- Rear corner upright of a welded stainless frame, between the base rail and the top rail. Three removable covers meet on it.
- All heights are from the base rail's top; the top rail's underside is at 456 mm. Both rails are 20 mm wide.
- Outer side: a 10 mm plastic panel, with M5 screws at 62 and 422 mm.
- Rear: a 2 mm steel plate for the water and gas connections, with M5 screws at 35 and 85 mm. Above it is a 10 mm plastic panel, with screws at 127 and 397 mm.
- Every screw is on the centreline of its face and reaches about 10 mm into the post. All covers must lie flat.
- 240 a year, two per machine. One part should serve both corners.
- Load ceiling: the machine's full 80 kg, 785 N, on one post.
- Water may leak nearby.

Two neighbouring faces of this post carry covers, and that decides the hole pattern. Turning the post to suit the other corner would take the rear holes away from the rear. Instead, both side faces have holes at 62 and 422 mm, and the rear face has four. Two side holes stay empty in each post, in return for one part instead of a left and a right.

All eight are 7 mm holes for M5 rivet nuts, because a 2 mm wall is too thin to tap. 8 mm countersinks keep the nuts flush under the covers. Nuts in adjoining faces are at least 23 mm apart in height, so they do not meet inside.

The post is 304 tube, 20 mm square with a 2 mm wall, sawn to 456 mm and welded to rails of the same width. Where two side holes face each other, about 110 mm² remains: 785 / 110 ≈ 7 MPa.

The model, in FreeCAD:

```python
"""Rear post."""

import FreeCAD as App
import Part
from FreeCAD import Vector

RIVET_NUT_D = 7
RIVET_NUT_HEAD = 8
SKIN = 10
FOOT_H = 3
SEAM_Z = 511
FLOOR_TOP = FOOT_H + SKIN
TUBE, TUBE_WALL, SHEET = 20, 2, 2
BASE_TOP = FLOOR_TOP + TUBE
FRAME_TOP = SEAM_Z - SHEET
POST_TOP = FRAME_TOP - TUBE
POST_L = POST_TOP - BASE_TOP
TUBE_R = 2.5
SIDE_SCREW_Z, REAR_SCREW_Z, UTILITY_SCREW_Z = (95, 455), (160, 430), (68, 118)
FORE = Vector(0, -1, 0)


def rounded_bar(width, radius, length):
    """A square bar on the z axis with rounded long edges."""
    bar = Part.makeBox(width, width, length, Vector(-width / 2, -width / 2, 0))
    return bar.makeFillet(radius, [e for e in bar.Edges if abs(e.Length - length) < 1e-6])


def square_tube(length):
    outside = rounded_bar(TUBE, TUBE_R, length)
    inside = rounded_bar(TUBE - 2 * TUBE_WALL, TUBE_R - TUBE_WALL, length)
    return outside.cut(inside)


def nut_seats(points, way):
    """Countersunk holes for rivet nuts, through one wall."""
    seats = []
    for p in points:
        hole = Part.makeCylinder(RIVET_NUT_D / 2, TUBE / 2, p, way)
        # a 90 degree countersink is as deep as its radius
        sink = Part.makeCone(RIVET_NUT_HEAD / 2, 0, RIVET_NUT_HEAD / 2, p, way)
        seats.append(hole.fuse(sink))
    return seats


piece = square_tube(POST_L)
for side in (-1, 1):  # one post serves left and right
    points = [Vector(side * TUBE / 2, 0, z - BASE_TOP) for z in SIDE_SCREW_Z]
    piece = piece.cut(nut_seats(points, Vector(-side, 0, 0)))
points = [Vector(0, TUBE / 2, z - BASE_TOP) for z in REAR_SCREW_Z + UTILITY_SCREW_Z]
piece = piece.cut(nut_seats(points, FORE))

result = piece.removeSplitter()
Part.show(result)
```
